A teaching hand's middle finger needs a see-through bone from its knuckle to its middle joint, with parallel axes 19.5 mm apart and about 1.7 mm above the flat back. Measured from the knuckle, it holds a 4.8 mm wide rubber strip from 1.45 to 6.45 mm and a 4.4 mm wide one from 13.6 to 18.1 mm, both 0.8 mm thick with undersides 1.0 mm up and with holes of 2.0 and 1.4 mm at mid-length; the joints curl upward by 70° and 90°. Along the top runs a 2 × 0.5 mm strap that pulls up to 13 N and must not spring away, guided on the neighbouring bones by 2 mm thick hoops whose crowns are centred 6.4 mm up, 4 mm behind the knuckle and 7 mm past the middle joint; the workshop builds 20 a year.

With one guide near the knuckle, the strap would cut the corner over some 20 mm as the middle joint curls. This bone therefore carries two hoops, with crowns at 5.8 and 14.0 mm. Both are 2 mm thick and grow out of the bone's edges, so bone and hoops are printed as one piece in tough translucent resin.

The second crown stands 5.5 mm behind the middle joint. At 90° the next bone's crown comes to 2.5 mm from it, centre to centre, which leaves 0.5 mm between the two hoops.

The pad is an oval 3 mm thick and 8.9 mm wide. Each end has a slot 1.2 mm high for its rubber strip, with 0.2 mm for glue above and below. Ports in the back meet the holes in the strips, so the glue also forms a pin. Below each strip a heel butts against the next bone and stops the finger from folding backward. Above it, a bevelled nose stops the curl.

The model, in CadQuery:

```python
"""Middle proximal pad."""

import math
import cadquery as cq

BONE_T = 3.0
EDGE_R = 1.0


class Neck:
    def __init__(self, width, free, curl, waist, tongues, eye, corner):
        self.width = width
        self.free = free  # the length that bends
        self.curl = curl  # the joint's range
        self.waist = waist  # width over which the two bones butt
        self.tongues = tongues  # their lengths in the bone behind and in the bone ahead
        self.eye = eye  # the hole in the middle of each tongue
        self.corner = corner  # radius of a tongue's corners, its lead-in


NECKS = {
    "Wide neck": Neck(4.8, 2.9, 70, 5.6, (5.0, 5.0), 2.0, 1.6),
    "Medium neck": Neck(4.4, 2.8, 90, 4.6, (4.5, 3.0), 1.4, 1.0),
}
JOINTS = {"MCP": "Wide neck", "PIP": "Medium neck"}  # knuckle, middle joint
BEHIND, AHEAD = 0, 1  # the two bones of a joint
NECK_T, NECK_Z = 0.8, 1.0  # thickness, and height of the underside
HEEL_T = 0.6  # under each neck and 0.4 clear of it the bones butt, and keep a loaded digit from folding backward
NOSE_T = 0.6  # over each neck two bevelled noses meet at full curl
JOINT_W, JOINT_OVER = 16, 3  # reach of the cut that shapes a bone's end, across it and past it
GLUE_GAP, EDGE_GAP = 0.2, 0.1  # on each broad face and behind the tongue; at each edge
VENT_D, VENT_ASIDE = 0.8, 0.8  # at the slot's blind end
LIP_L = 0.4  # a lip in the roof at the mouth dams the glue, and bears the curling neck so that the bond is not peeled
PIP_AT, PIP_IN, PIP_R = 2.0, 0.45, 0.5  # two pips on the floor keep the gap: from the mouth, from the tongue's edges, radius
SLOT_TILT = 4  # both slots rise inward, so lips and pips bend the neck by about 5 degrees and it presses the open digit onto its heels
TENDON_W = 2.0
ARCH_D = 2.0
MEDIUM, LARGE = 6.4, 7.2  # spans between the feet
ARCH_ROOM = TENDON_W + 0.4  # a twisted tendon still passes
FOOT_Z, FOOT_SWELL = 1.7, 0.2  # each leg ends in a lump within the bone's thickness


class Pad:
    def __init__(self, length, width, base_r, tip_r, joints, arches):
        self.length = length  # from its axis to the next axis
        self.width = width
        self.base_r = base_r
        self.tip_r = tip_r
        self.joints = joints  # at the base, and at the far end
        self.arches = arches  # span, feet from the bone's base axis, crown ahead of the feet


def axis_z(neck):
    """A neck bends in an arc. Turned about this height, a bone lies where that arc puts it, both open and at full curl."""
    half, bent = math.radians(neck.curl / 2), math.radians(neck.curl + 2 * SLOT_TILT)
    rise = neck.free * (math.sin(bent / 2) / bent - math.cos(half) / 2) / math.sin(half)
    return NECK_Z + NECK_T / 2 + rise


def bevel(neck, z):
    """The point at this height on the face of a nose, with x into the bone."""
    return (z - axis_z(neck)) * math.tan(math.radians(neck.curl / 2)), z


def neck_of(joint):
    return NECKS[JOINTS[joint]]


def pad_outline(pad):
    """An oval of four tangent arcs: base, tip and two flanks. It runs past each axis until it is as wide there as the waist."""
    def past(joint, radius):
        return radius - math.sqrt(radius**2 - (neck_of(joint).waist / 2) ** 2)

    start = -past(pad.joints[0], pad.base_r)
    end = pad.length + past(pad.joints[1], pad.tip_r)
    base, tip, half = start + pad.base_r, end - pad.tip_r, pad.width / 2
    base_swell, tip_swell, apart = half - pad.base_r, half - pad.tip_r, tip - base
    k = base_swell * (apart**2 + tip_swell * (base_swell - tip_swell))
    belly = k / (base_swell * apart + math.sqrt((base_swell * apart) ** 2 + (tip_swell - base_swell) * k))
    flank_centre = cq.Vector(base + belly, (base_swell**2 - belly**2) / (2 * base_swell), 0)
    p, q = (cq.Vector(x, 0, 0) + (cq.Vector(x, 0, 0) - flank_centre).normalized() * r
            for x, r in ((base, pad.base_r), (tip, pad.tip_r)))
    return (
        cq.Workplane("XY")
        .moveTo(p.x, -p.y)
        .threePointArc((start, 0), (p.x, p.y))
        .threePointArc((base + belly, half), (q.x, q.y))
        .threePointArc((end, 0), (q.x, -q.y))
        .threePointArc((base + belly, -half), (p.x, -p.y))
        .close()
    )


def slab(outline, thickness, edge_r=EDGE_R):
    return outline.extrude(thickness).faces(">Z").edges().fillet(edge_r)


def arch(span, feet, ahead, d=ARCH_D, room=ARCH_ROOM):
    """Two legs and a half round in a leaning plane, with a lump at each foot."""
    side, foot = cq.Vector(0, span / 2, 0), cq.Vector(feet, 0, FOOT_Z)
    rise = cq.Vector(feet + ahead, 0, BONE_T + room + d / 2) - foot
    lean, knee = rise.normalized(), rise.Length - span / 2
    across = cq.Vector(0, 1, 0)
    path = (
        cq.Workplane(cq.Plane(origin=foot, xDir=across, normal=across.cross(lean)))
        .moveTo(-span / 2, 0)
        .lineTo(-span / 2, knee)
        .threePointArc((0, rise.Length), (span / 2, knee))
        .lineTo(span / 2, 0)
    )
    hoop = cq.Workplane(cq.Plane(origin=foot - side, xDir=across, normal=lean)).circle(d / 2).sweep(path)
    for end in (foot - side, foot + side):
        hoop = hoop.union(cq.Workplane("XY").sphere(d / 2 + FOOT_SWELL).translate(end))
    return hoop


def slot(neck, tongue):
    """The room for one tongue and its glue, from the mouth inward, with its port and vent."""
    def floor(x, above=0):
        return x, NECK_Z - GLUE_GAP + x * math.tan(math.radians(SLOT_TILT)) + above

    depth, lip, roof = tongue + GLUE_GAP, GLUE_GAP + NECK_T, 2 * GLUE_GAP + NECK_T
    width = neck.width + 2 * EDGE_GAP
    room = (
        cq.Workplane("XZ", origin=(0, width / 2, 0))
        .polyline([floor(0), floor(depth), floor(depth, roof), floor(LIP_L, roof), floor(LIP_L, lip), floor(0, lip)])
        .close()
        .extrude(width)
        .edges("|Z and >X")
        .fillet(neck.corner + EDGE_GAP)
    )
    for y in (PIP_IN - neck.width / 2, neck.width / 2 - PIP_IN):
        pip = cq.Workplane("XY").sphere(PIP_R).translate((PIP_AT, y, floor(PIP_AT, GLUE_GAP - PIP_R)[1]))
        room = room.cut(pip)
    for x, y, d in ((tongue / 2, 0, neck.eye), (depth, VENT_ASIDE, VENT_D)):
        room = room.union(cq.Workplane("XY").center(x, y).circle(d / 2).extrude(floor(x, lip)[1]))
    return room


def joint_end(neck, side):
    """What is cut from a bone's end, with x into the bone: heel, relief, room for the neck to bend and nose, which lead into the slot."""
    mouth, sill, top = neck.free / 2, NECK_Z - GLUE_GAP, BONE_T + ARCH_D
    return (
        cq.Workplane("XZ", origin=(0, JOINT_W / 2, 0))
        .polyline([(-JOINT_OVER, 0), (0, 0), (0, HEEL_T), (mouth - (sill - HEEL_T), HEEL_T), (mouth, sill), (mouth, NECK_Z + NECK_T),
                   bevel(neck, BONE_T - NOSE_T), bevel(neck, BONE_T), (bevel(neck, BONE_T)[0], top), (-JOINT_OVER, top)])
        .close()
        .extrude(JOINT_W)
        .union(slot(neck, neck.tongues[side]).translate((mouth, 0, 0)))
    )


pad = Pad(19.5, 8.9, 4.0, 3.6, ("MCP", "PIP"), ((MEDIUM, 3.0, 2.8), (LARGE, 12, 2.0)))

part = slab(pad_outline(pad), BONE_T)
for sizes in pad.arches:
    part = part.union(arch(*sizes))

base_end = joint_end(neck_of(pad.joints[0]), AHEAD)
far_end = (
    joint_end(neck_of(pad.joints[1]), BEHIND)
    .rotate((0, 0, 0), (0, 0, 1), 180)
    .translate((pad.length, 0, 0))
)

result = part.cut(base_end).cut(far_end)
```
